Users of a robot lead a tool's cable past the back of its turning column. This part holds that cable out behind the casting.

- It lies on a cast pad that slopes 45° down and backward, 70 mm wide. Measure down the slope from the upper screw, and sideways from the pad's centreline.
- The pad has two M8 threads: at 0 mm, 18 mm to one side, and at 23 mm, 18 mm to the other. It ends at 34 mm.
- The cable's fixing is an M8 screw with a nut, on the centreline at 138 mm.
- Someone may pull the cable with 200 N, square to the slope.
- Cables and hands touch its edges.
- Grinding dust and weld spatter; 400 a year.

A flat plate does this job, because the pad already has the slope. It is laser cut from 4 mm S235 and painted, with no bend and no tool.

A pull away from the pad bends the plate most at the lower screw, 138 − 23 = 115 mm from the cable. Beside that screw's hole 90 − 9 = 81 mm of width is left, so bending is 200 × 115 / (81 × 4² / 6) = 106 MPa, well under the steel's 235 MPa.

The bending moment fades toward the cable, so the plate tapers to 40 mm at its tip. That also leaves less to catch on. It is 186 mm long and runs 24 mm past the cable's hole. All corners are rounded, by 8 mm at the top, 30 mm where the taper starts and 12 mm at the tip. The laser leaves the edges of both faces square, and so they could cut a hand or chafe a cable. They are broken by 0.4 mm all round before the plate is painted.

The three holes are 9 mm, for M8. The two mounting screws stand diagonally, so they stop the plate from turning on the pad.

The model, in FreeCAD:

```python
"""Cable guard. x runs down the slope from the plate's top edge, which lies 24 mm above the upper screw; z = 0 is the face on the pad."""

import FreeCAD as App
import Part
from FreeCAD import Vector

CLEARANCE = {3: 3.4, 4: 4.5, 5: 5.5, 6: 6.6, 8: 9, 10: 11, 12: 13.5, 16: 17.5}


def outline(points):
    """A face of (x, y) corners."""
    corners = [Vector(p[0], p[1], 0) for p in points]
    return Part.Face(Part.makePolygon(corners + corners[:1]))


def prism(points, height):
    """A plate of (x, y, radius) corners; the third number rounds that corner."""
    shape = outline(points).extrude(Vector(0, 0, height))
    for x, y, radius in points:
        middle = Vector(x, y, height / 2)
        corner = [e for e in shape.Edges if e.CenterOfMass.distanceToPoint(middle) < 0.001]
        shape = shape.makeFillet(radius, corner)
    return shape


GUARD_SIZE, GUARD_THICK, GUARD_EYE = (186, 90, 40), 4, 162  # length, widths at root and tip; where the cable fixing sits
EDGE_BREAK = 0.4  # chamfer round both faces, where cables and hands touch the cut edges
GUARD_BOLTS = [(24, -18, 8), (47, 18, 8)]  # x, y, thread
GUARD_EYE_BOLT = (GUARD_EYE, 0, 8)

length, root, tip = GUARD_SIZE
guard = prism([(0, root / 2, 8), (0, -root / 2, 8), (70, -root / 2, 30), (length, -tip / 2, 12), (length, tip / 2, 12), (70, root / 2, 30)], GUARD_THICK)
rims = [e for e in guard.Edges if abs(e.CenterOfMass.z - GUARD_THICK / 2) > GUARD_THICK / 4]
guard = guard.makeChamfer(EDGE_BREAK, rims)
for x, y, d in GUARD_BOLTS + [GUARD_EYE_BOLT]:
    guard = guard.cut(Part.makeCylinder(CLEARANCE[d] / 2, GUARD_THICK + 2, Vector(x, y, -1)))

result = guard
Part.show(result)
```
